A spinning disc breaks crop spray into droplets. It needs a cover that turns with it and keeps the liquid in its channels until the rim.

1. The disc is acetal, 70 mm across, with 24 ribs on top between radii of 15 and 33 mm, and 24 short teeth between them out to 34 mm. Datum: the ribs' tops, on the axis.
2. Liquid falls from a fixed spout, 22 mm in outside diameter, whose end is 6.5 mm above the datum. The spout hangs from a fixed floor 12.5 mm above the datum.
3. The disc turns at 4,100 rpm with 11.4 litres a minute, and at up to 16,000 rpm with an eighth of that.
4. It meets water-based crop chemicals and must stay in balance.
5. 10,000 a year.

Anything that spins at 16,000 rpm should be plainly round, so the cover is a pure turned shape, moulded in one piece. I choose acetal because the disc is acetal, and the two can be welded along the ribs. At the rim the speed is 59 m/s, and the hoop stress is 1,410 × 59² = 4.9 MPa, which is small.

A round shape alone doesn't keep the balance: the ribs' tops are flat, and nothing on them centres the cover. It weighs 10.5 g, and each 0.1 mm off centre pulls with 3 N at 16,000 rpm. So the welding fixture grips both parts by their 70 mm rims and holds them on one axis within 0.05 mm, which leaves at most 1.5 N. A lip round the ribs' ends would centre the cover too, but it would stand in the liquid's way at the rim.

A flat ring from 30 to 35 mm radius lies on the ribs and closes the channels just before the edge. Inside it the cover rises as a cone about 2 mm thick. Liquid that splashes against the cone is thrown outward, which on this slope also means down into the channels.

The mouth has a 13 mm radius, 2 mm clear of the spout. Its lip lies 2.7 mm above the spout's end, so liquid enters below the lip. The top is 11 mm high and runs 1.5 mm under the fixed floor.

The model, in CadQuery:

```python
"""Disc cover, upright. The origin is on the axis, 257.5 mm above the ribs' tops."""

import cadquery as cq

DISC_R = 35  # the welding fixture centres cover and disc by this rim
DISC_Z = -262
DISC_T = 2.2
RIB_H = 2.3

z = DISC_Z + DISC_T + RIB_H
profile = (
    cq.Sketch()
    .polygon(
        [
            (DISC_R, z),
            (DISC_R - 0.3, z + 1.6),
            (30, z + 2.6),
            (19, z + 10.5),
            (13, z + 11),
            (13.1, z + 9.2),
            (18.3, z + 8.6),
            (30, z),
            (DISC_R, z),
        ]
    )
    .vertices(cq.selectors.NearestToPointSelector((30, z + 2.6, 0)))
    .fillet(6)
    .reset()
    .vertices(cq.selectors.NearestToPointSelector((19, z + 10.5, 0)))
    .fillet(4)
    .reset()
    .vertices(cq.selectors.NearestToPointSelector((18.3, z + 8.6, 0)))
    .fillet(3)
    .reset()
)
cover = cq.Workplane("XZ").placeSketch(profile).revolve(360, (0, 0, 0), (0, 1, 0))

result = cover
```
